- Closes the undriven end of a roller brush's hood and carries the roller's bearing.
- Datum: roller axis; y forward, z up.
- Two frame rails end on the plate's inside: M6 at y ±130, z 49. They are 20 mm square.
- The hood's end reaches from z 13 to z 99, and y ±120.
- Flange bearing outside: two M6 coach bolts with 6.2 mm square necks, 53 mm apart, on a line rising forward at 43 degrees. The bearing must shift ±2 mm square to that line, to keep the roller parallel when its chain is set.
- The roller's journal, up to 25.8 mm across, is drawn out through the plate.
- Load: about 70 N from the bristles, 15 N of weight.
- Fully lowered, the brush head tips forward by 10 degrees, and the glass comes up to 58 mm below the roller axis; stay 10 mm clear.
- Washing water. 100 a year.

This is a flat part with light loads, so it is laser-cut from 5 mm 5052 and powder-coated, without a bend.

The bearing's holes decide how it is used. They are slots of 10.6 x 6.6 mm, turned to the direction in which the roller shifts. The coach bolts' square necks slide in them but can't turn, so one spanner on the outside is enough to set the roller. Between them a 30 mm hole lets the 25.8 mm journal out, even when the bearing is shifted by 2 mm. The roller can then be changed with the plate in place.

The upper part is 300 mm wide and covers hood and rails, with 10 mm to spare beyond each rail. It rises to z 117, which is 18 mm above the hood. Below the hood the plate narrows to a tongue round the bearing and ends at z -37. With the brush head fully lowered and tipped, it clears the glass by 17 mm. Corners are rounded by 8 to 20 mm. Eight 7 mm holes follow the top edge.

The part in CadQuery (millimetres):

```python
"""Idle end plate.

x is forward and y up; the roller axis, the brief's datum, lies at (973, 85). The plate's outside is on z = 0.
"""

from math import acos, sin, tan
import cadquery as cq

CLEAR = {3: 3.4, 4: 4.5, 5: 5.5, 6: 6.6, 8: 9}  # ISO 273 clearance holes
PLATE_T = 5
BAR = 20
BRUSH = (973, 85)
HOOD_HALF = 120
HOOD_TOP = 184
HOOD_EDGE = 98
RAIL_Z = 134
RAIL_Y = [BRUSH[0] + i * (HOOD_HALF + BAR / 2) for i in (-1, 1)]
SHAFT_SIDE = 30
CHAIN_ANGLE = 47
CHAIN_TAKE_UP = 4
UNIT_BOLTS = 53


def outline(corners):
    """A closed wire through corners (x, y, radius)."""
    points, arcs = [cq.Vector(x, y) for x, y, _ in corners], []
    for k, (_, _, r) in enumerate(corners):
        p = points[k]
        back, on = (points[k - 1] - p).normalized(), (points[(k + 1) % len(points)] - p).normalized()
        half = acos(back.dot(on)) / 2
        arcs.append((p + back * (r / tan(half)), p + (back + on).normalized() * (r / sin(half) - r), p + on * (r / tan(half))))
    wire = cq.Workplane("XY").moveTo(arcs[-1][-1].x, arcs[-1][-1].y)
    for start, middle, end in arcs:
        wire = wire.lineTo(start.x, start.y).threePointArc((middle.x, middle.y), (end.x, end.y))
    return wire.close()


def end_plate(top):
    side = [(30, 48, 14), (62, HOOD_EDGE, 14), (150, HOOD_EDGE, 8), (150, 152, 20), (114, top - 32, 20), (52, top, 20)]
    corners = [(BRUSH[0] + y, z, r) for y, z, r in side] + [(BRUSH[0] - y, z, r) for y, z, r in side[::-1]]
    return outline(corners).extrude(PLATE_T)


def end_plate_holes(plate):
    """The bearing slides in the direction of the chain at the roller's other end, to keep the roller parallel. With the bearing's nuts and
    the bolt across the journal off, the journal pulls out through the plate with its bearing, and the roller drops free."""
    return (
        plate.faces(">Z").workplane(origin=(0, 0, 0))
        .pushPoints([(y, RAIL_Z) for y in RAIL_Y]).hole(CLEAR[6])
        .pushPoints([BRUSH]).hole(SHAFT_SIDE)
        .center(*BRUSH).transformed(rotate=(0, 0, -CHAIN_ANGLE))
        .rarray(1, UNIT_BOLTS, 1, 2).rect(CLEAR[6] + CHAIN_TAKE_UP, CLEAR[6]).cutThruAll()
    )


def make_idle_end_plate():
    return (
        end_plate_holes(end_plate(HOOD_TOP + 18))
        .faces(">Z").workplane(origin=(0, 0, 0))
        .pushPoints([(BRUSH[0] + i * y, z) for i in (-1, 1) for y, z in ((102, 164), (75, 177), (48, 189), (16, 192))])
        .hole(7)
    )


result = make_idle_end_plate()
```
